A ball nut slides into a bore in a steel carriage and rests on a shoulder. Something has to hold it there against the screw's thrust, and be removable for repair.

- Datum: the nut's free end face, 15.5 mm inside the carriage's end face. Nothing may stand out of the carriage.
- That face bears load between 22 and 27 mm diameter; inside it sits a plastic wiper that must not be pressed.
- The bore in front of the nut is threaded M30 x 1.
- The 16 mm screw turns in the middle.
- Thrust: 2,020 N at peak, about 4 kN in a crash. The nut must not lift off its shoulder.
- Grease, vibration, 5 to 40 °C.
- One per stage, 1,500 yearly.

Preload has to beat the crash thrust. At 30 N m an M30 x 1 thread gives about 30 / (0.2 x 0.030) = 5 kN, above the 4 kN and 2.5 times the working peak. On the nut's face that is 5,000 / 191 mm² = 26 MPa. Preload alone won't keep the ring from working loose under vibration, so it goes in with low-strength thread locker on degreased threads. That grade holds an M10 nut, 8 mm high, with about 6 N m. Holding torque grows with length and the square of the diameter, so this ring, with 6.6 mm of thread between its chamfers, is held with about 6 x 3² x 6.6 / 8 = 45 N m. Medium grade, about 26 N m on M10, would hold it with some 190 N m and spoil the slots when it is undone.

The ring is 8 mm long, so it ends 7.5 mm inside the carriage. Its 22 mm bore keeps it off the wiper and leaves 3 mm round the turning screw.

There is no room for a spanner from outside, so two crossed slots, 4 mm wide and 2.5 mm deep, take a four-lug socket. Each lug then pushes with about 580 N, which C45 carries easily. Undoing the ring for repair takes up to 30 + 45 = 75 N m, or 1.4 kN a lug. On 4 x 2.5 mm of slot wall that is 144 MPa, under half of C45's yield.

Face, bore and thread are turned in one chucking, so the clamping face is square to the thread and the nut isn't tilted. The slots are milled, and the ring is blackened.

The model, in build123d:

```python
"""Lock ring."""

from build123d import *

RING_D, RING_PITCH, RING_L, RING_BORE, RING_SLOT_W, RING_SLOT_DEPTH = 30, 1, 8, 22, 4, 2.5
ON_END = (Align.CENTER, Align.CENTER, Align.MIN)
SUNK = (Align.CENTER, Align.CENTER, Align.MAX)

with BuildPart() as ring:
    Cylinder(RING_D / 2, RING_L, align=ON_END)
    chamfer(ring.edges().filter_by(GeomType.CIRCLE), 0.7 * RING_PITCH)
    Hole(RING_BORE / 2)
    with Locations((0, 0, RING_L)):
        for turn in (0, 90):
            Box(RING_D + 1, RING_SLOT_W, RING_SLOT_DEPTH, rotation=(0, 0, turn), align=SUNK, mode=Mode.SUBTRACT)

result = ring.part
```
